Nine slippers, 23 mm across, slide on this plate, and its tilt of 0 to 17.5° sets a pump's stroke. The datum is where the plane of the pistons' balls meets the shaft; the slippers' soles lie 9 mm in front of it, and their centres run 35 to 36.7 mm out. Two lined shells of 42 mm running radius, 17 wide and centred 40.9 to each side, carry the plate about an axis 4.9 above the datum and 0.8 in front of that plane. They take 27 kN at 250 bar, 21 of it on one side. A flat 18 mm piston tip, sloping 18° down to the front, pushes the plate flat with 4.2 kN on a lever of 52 to 55 mm. A spring of 28 mm outside diameter and 2.8 wire pushes back, centred 51 above the shaft and 10 in front of the datum at full tilt. A 24.5 mm shaft passes through; its 36 mm collar ends 35 in front of the datum and cones down to the shaft by 31. A 34 mm sleeve reaches 11 in front of the datum, inside a ball of 21 mm radius about the datum that is cut off at the same place. Yearly need: 8,000, running in oil.

The plate needs a hard, flat face, two round journals and an arm in one stiff piece. I sand-cast it in GJS-600, mill it, nitride it, grind the journals and lap the face. The body is 17 mm thick. Its 102 x 99 mm outline holds the slippers' whole track.

The journals have a 42 mm radius, with shoulders 1.5 mm higher on their inner sides that keep the plate between the shells. The arm is 62 mm wide at its root and narrows to 18 at the top. Its nose has a 24 mm radius: 4.2 kN on an 18 mm line then gives about 570 MPa, which the nitrided skin has to bear. The spring sits in a rounded groove sunk into the arm, where its end swings little across the coil.

The shaft's hole widens from about 44 to 50 mm towards the back, where its centre lies 3 mm low. It opens downward as the plate tilts, and the bridge under the arm stays full.

CAD program (FreeCAD, mm):

```python
"""Swashplate, drawn about the datum, with x square to its face and toward the slippers."""

import math
import FreeCAD as App
import Part
from FreeCAD import Vector

Y = Vector(0, 1, 0)
DRAFT = 1.5
TILT = 17.5
CROWN_X = 68  # from the pump's mounting face back to the datum, this program's origin, at full stroke; BIAS_X starts from that face too
SLIPPER_H = 9
OFFSET = 5  # the cradle's axis lies above the pistons' thrust, which so drives the plate back on stroke against the cradle's friction
JOURNAL_AT = App.Rotation(Y, -TILT / 2).multVec(Vector(0, 0, OFFSET))
SWASH_T, SWASH_OUTLINE = 17, (102, 99, 47)
SWASH_HOLE = [(43, 0), (51, -3.5)]  # diameter and height, at the cast face and 3 past the back: it opens downward for the shaft, and leaves the bridge under the arm full
JOURNAL_R, JOURNAL_Y, GUIDE_R, GUIDE_Y = 42, 32, 43.5, 28.5
ARM_H, ARM_TOP, ARM_W, NOSE_R = 49, 65, (62, 18), 24
NOSE = Vector(-SLIPPER_H - NOSE_R, 0, ARM_H)
BIAS_X = (9, 58)
BIAS_Z = 51
BIAS_SEAT_R = 1.8
BIAS_COIL_WIRE, BIAS_COIL_OD = 2.8, 28

SWASH_FACE, SWASH_BACK = -SLIPPER_H, -SLIPPER_H - SWASH_T


def rounded(corners, inset=0):
    """The wire round a convex polygon, given as (point, radius) corners and drawn in by the inset."""
    bends = []
    for i, (point, radius) in enumerate(corners):
        before = (corners[i - 1][0] - point).normalize()
        after = (corners[(i + 1) % len(corners)][0] - point).normalize()
        inward = (before + after).normalize()
        half = before.getAngle(after) / 2
        p = point + inward * (inset / math.sin(half))
        r = max(radius - inset, 0)
        t = r / math.tan(half)
        bends.append((r, p + before * t, p + inward * (r / math.sin(half) - r), p + after * t))
    edges = []
    for i, (r, start, middle, end) in enumerate(bends):
        if r > 0:
            edges.append(Part.Arc(start, middle, end).toShape())
        edges.append(Part.LineSegment(end, bends[(i + 1) % len(bends)][1]).toShape())
    return Part.Wire(edges)


def drafted(corners, depth):
    """A profile on a plane across X, extruded along -X with draft."""
    end = rounded(corners, depth * math.tan(math.radians(DRAFT))).translated(Vector(-depth, 0, 0))
    return Part.makeLoft([rounded(corners), end], True, True)


def swashplate_casting():
    """The swashplate as cast, with stock on the face, the journals and the arm's nose."""
    face, coil = SWASH_FACE + 2, BIAS_COIL_OD / 2
    seat = App.Placement(Vector(0, 0, 0), App.Rotation(Y, -TILT)) * App.Placement(
        Vector(BIAS_X[1] - CROWN_X, 0, BIAS_Z), App.Rotation(Y, 90)
    )

    # for the bias spring's end, round its spigot
    groove = Part.makeCone(coil + 4.5, coil + 1.5, 8, Vector(0, 0, -8))
    groove = groove.cut(Part.makeCone(coil - BIAS_COIL_WIRE - 4, coil - BIAS_COIL_WIRE - 1, 5, Vector(0, 0, -5)))
    groove = groove.makeFillet(BIAS_SEAT_R, [e for e in groove.Edges if e.CenterOfMass.z > -0.1])

    w, h, r = SWASH_OUTLINE
    outline = [(Vector(face, y * w / 2, z * h / 2), r) for y, z in ((-1, -1), (1, -1), (1, 1), (-1, 1))]
    arm = [
        (Vector(face, -ARM_W[0] / 2, 30), 0),
        (Vector(face, ARM_W[0] / 2, 30), 0),
        (Vector(face, ARM_W[0] / 2, 40), 0),
        (Vector(face, ARM_W[1] / 2, ARM_TOP), 3),
        (Vector(face, -ARM_W[1] / 2, ARM_TOP), 3),
        (Vector(face, -ARM_W[0] / 2, 40), 0),
    ]
    depth = GUIDE_R + 2 + face
    swash = drafted(outline, depth).fuse(drafted(arm, depth)).removeSplitter()

    # what stands on the back: two journals and the bias spring's seat
    back = Part.makeCylinder(GUIDE_R, 120, JOURNAL_AT - Y * 60, Y)
    back = back.fuse(Part.makeBox(40, 120, 140, Vector(SWASH_BACK, -60, -70)))
    gap = rounded([
        (Vector(SWASH_BACK, -GUIDE_Y, -60), 2.5),
        (Vector(SWASH_BACK, GUIDE_Y, -60), 2.5),
        (Vector(SWASH_BACK - 30, GUIDE_Y + 1, -60), 2.5),
        (Vector(SWASH_BACK - 30, -GUIDE_Y - 1, -60), 2.5),
    ])
    back = back.cut(Part.Face(gap).extrude(Vector(0, 0, 120)))
    # sunk into the arm, where it swings least across the spring
    boss = Part.makeCone(coil, coil + 4.5, 13).fuse(Part.makeCylinder(coil, 6, Vector(0, 0, -6)))
    back = back.fuse(boss.transformed(seat.toMatrix()))
    back = back.cut(groove.transformed(seat.toMatrix())).removeSplitter()
    swash = swash.common(back)

    rims = [
        Part.Wire(Part.makeCircle(d / 2, Vector(x, 0, z), Vector(1, 0, 0)))
        for x, (d, z) in zip((face, SWASH_BACK - 3), SWASH_HOLE)
    ]
    return swash.cut(Part.makeLoft(rims, True, True)).removeSplitter()


swash = swashplate_casting()
swash = swash.cut(Part.makeBox(20, 140, 160, Vector(SWASH_FACE, -70, -80)))
for side in (-1, 1):
    at = JOURNAL_AT + Y * (side * JOURNAL_Y)
    ring = Part.makeCylinder(2 * JOURNAL_R, 30, at, Y * side)
    swash = swash.cut(ring.cut(Part.makeCylinder(JOURNAL_R, 30, at, Y * side)))
nose = Part.makeBox(NOSE_R + 1, ARM_W[0], NOSE_R + 3, NOSE - Y * (ARM_W[0] / 2))
nose = nose.cut(Part.makeCylinder(NOSE_R, ARM_W[0], NOSE - Y * (ARM_W[0] / 2), Y))
swash = swash.cut(nose)

result = swash.removeSplitter()
Part.show(result)
```
